Design the piece that joins a fan motor's hardened stainless shaft, 8.02 mm across, to the die-cast aluminium dome of its rotor, at 20,000 a year. Measured back from the dome's front face, where the shaft ends flush, the dome's central boss ends at 11.5 mm, where it is 23 mm across, and a coil spring of 11.5 mm outside and 9.1 mm inside diameter presses forward with 39 N on a seat at 13 mm. The shaft only carries the rotor in its bearings, so the joint passes no drive torque; it takes the spring's force and the rotor's weight of 11 N endways, must hold when the rotor is 100 K hotter than at assembly, and must keep the shaft true to the rotor's bore, as the motor's air gap is only 0.3 mm; the shaft is fitted from the rear, and oil mist may reach the parts.

Aluminium gripping the shaft directly would loosen with heat: (22 - 10) × 10⁻⁶ × 8 × 100 = 0.01 mm, half of a 0.02 mm press fit. A steel bush grows nearly as the shaft does, so I turn one from 11SMnPb30, which cuts freely, and cast it into the dome.

The bore is 8 mm, finished after casting in the same chucking as the rotor's bore, so both run true. Over 10.7 mm of contact, even 50 MPa of pressure with friction of 0.1 holds 0.1 × 50 × π × 8 × 10.7 = 1,340 N endways, against 39 + 11 = 50 N from the spring and the rotor's weight.

The outside is 16 mm, which leaves 3.5 mm of aluminium round it at the boss's end. A groove 3 mm wide and 1 mm deep fills with aluminium and keys the bush endways.

At 11 mm long, it has 2 mm of dome in front to back it while the shaft is pressed in. Its rear end stands 1.5 mm out of the boss as the spring's seat. The 0.3 mm chamfer there leads the shaft in and stays inside the spring.

The model, in CadQuery:

```python
"""Rotor bush. Z = 0 is its rear end, 13 mm behind the dome's front face, and +Z points forward."""

import cadquery as cq

BUSH_D = 16
BUSH_H = 11
KEY_D, KEY_W = 14, 3  # groove that keys the bush in the casting
SHAFT_D, SHAFT_CHAMFER = 8, 0.3

groove = (
    cq.Workplane("XY", origin=(0, 0, (BUSH_H - KEY_W) / 2))
    .circle(BUSH_D)
    .circle(KEY_D / 2)
    .extrude(KEY_W)
)

bush = (
    cq.Workplane("XY")
    .circle(BUSH_D / 2)
    .extrude(BUSH_H)
    .cut(groove)
    .faces(">Z")
    .workplane()
    .hole(SHAFT_D)
    .faces("<Z")
    .edges(cq.selectors.RadiusNthSelector(0))
    .chamfer(SHAFT_CHAMFER)
)

result = bush
```
